A robot's tool flange turns in a slim bearing at the tip of its wrist. A ring must keep that bearing in and hold the seal in front of it. Distances run forward from the housing's face.
- Housing face: 96 mm bore, 130 mm outside; six M3 threads on 104 mm, at 30° and every 60°.
- The bearing's outer ring, 96 mm, and its shims, 91 × 95.8 mm, stand 0.52 mm proud; squeeze them 0.02 mm.
- Seal: 91 mm outside, 4 mm wide, running on an 85 mm track.
- The turning flange, 108 mm across, begins at 6.98 mm.
- A 4 mm gauge pin for the tool's zero must enter at 191.25°, clear of the flange.
- Thrust up to 800 N forward, with 80 N m of tipping, at the drive's peak.
- Paint mist and solvent. 300 a year.

Less than 7 mm lies between housing and flange, so the ring is 6 mm thick and leaves about 1 mm of air in front. The screw circle is covered by the flange, and any head standing proud by more than that would rub. The six M3 screws are therefore countersunk. Thrust gives each about 133 N, and tipping adds up to 2 × 80/(6 × 0.052) = 513 N, together 128 MPa in an M3.

A recess 97 mm wide and 0.5 mm deep takes the shims. As they stand 0.52 mm proud, tightening the ring gives the 0.02 mm squeeze. The 91 mm bore holds the seal and leaves a lip over the shims, which carries the thrust.

The gauge hole, 3.5 mm deep, lies at 58 mm radius, outside the flange's 54. The outer edge slopes back so the tip has no sharp corner. I turn the ring from 6061 and paint only its front and outer edge. The recess, the face against the housing, the bore and the gauge hole stay bare, as a film of paint is thicker than the 0.02 mm squeeze. So do the countersinks, as paint under the heads would creep and slacken the screws.

CAD program (FreeCAD, mm):

```python
"""Nose ring. The housing's face lies at z = -68, and forward is -z; angles run from +x toward +y."""

import math
import FreeCAD as App
import Part
from FreeCAD import Vector

LEAD_IN = 0.5
CLEARANCE = {3: 3.4, 4: 4.5, 5: 5.5, 6: 6.6, 8: 9, 10: 11, 12: 13.5, 16: 18}
SNOUT_R = 65
FLANGE_BEARING = (80, 96, 8)
SHIM_PACK = 0.5  # leaves of 0.025. One pack lies on each side of an outer ring: their difference sets a mesh's backlash, and their sum the nip
ZERO_6 = 11.25
SNOUT = -68
SNOUT_RING = 6
FLANGE_R = 54


def polar(r, angle):
    return r * math.cos(math.radians(angle)), r * math.sin(math.radians(angle))


def bolt_circle(d, count, start=0):
    return [Vector(*polar(d / 2, start + 360 * k / count), 0) for k in range(count)]


def turn(points):
    """Revolve a half section (r, z) about the z axis."""
    corners = [Vector(r, 0, z) for r, z in points]
    face = Part.Face(Part.makePolygon(corners + corners[:1]))
    return face.revolve(Vector(0, 0, 0), Vector(0, 0, 1), 360)


FLANGE_OUT = FLANGE_BEARING[1] / 2
FRONT = SNOUT - SNOUT_RING
SNOUT_BOLTS = bolt_circle(104, 6, 30)
NOSE_RING_SECTION = [
    (45.5, FRONT + LEAD_IN),
    (45.5 + LEAD_IN, FRONT),
    (SNOUT_R - 3, FRONT),
    (SNOUT_R, SNOUT - 4),
    (SNOUT_R, SNOUT),
    (FLANGE_OUT + 0.5, SNOUT),
    (FLANGE_OUT + 0.5, SNOUT - SHIM_PACK),
    (45.5 + 0.3, SNOUT - SHIM_PACK),
    (45.5, SNOUT - SHIM_PACK - 0.3),
]

# countersunk screws
screw_r, head_r = CLEARANCE[3] / 2, 6.9 / 2
screw = turn([
    (0, FRONT),
    (head_r, FRONT),
    (screw_r, FRONT + head_r - screw_r),
    (screw_r, SNOUT + 1),
    (0, SNOUT + 1),
])
NOSE_RING_HOLES = [screw.translated(at) for at in SNOUT_BOLTS]

# gauge hole, axis 6
NOSE_RING_ZERO = Part.makeCylinder(2, 3.5 + 1, Vector(*polar(FLANGE_R + 4, 180 + ZERO_6), FRONT - 1))  # in line with the tool flange's dowel hole

ring = turn(NOSE_RING_SECTION)
for hole in NOSE_RING_HOLES + [NOSE_RING_ZERO]:
    ring = ring.cut(hole)

result = ring
Part.show(result)
```
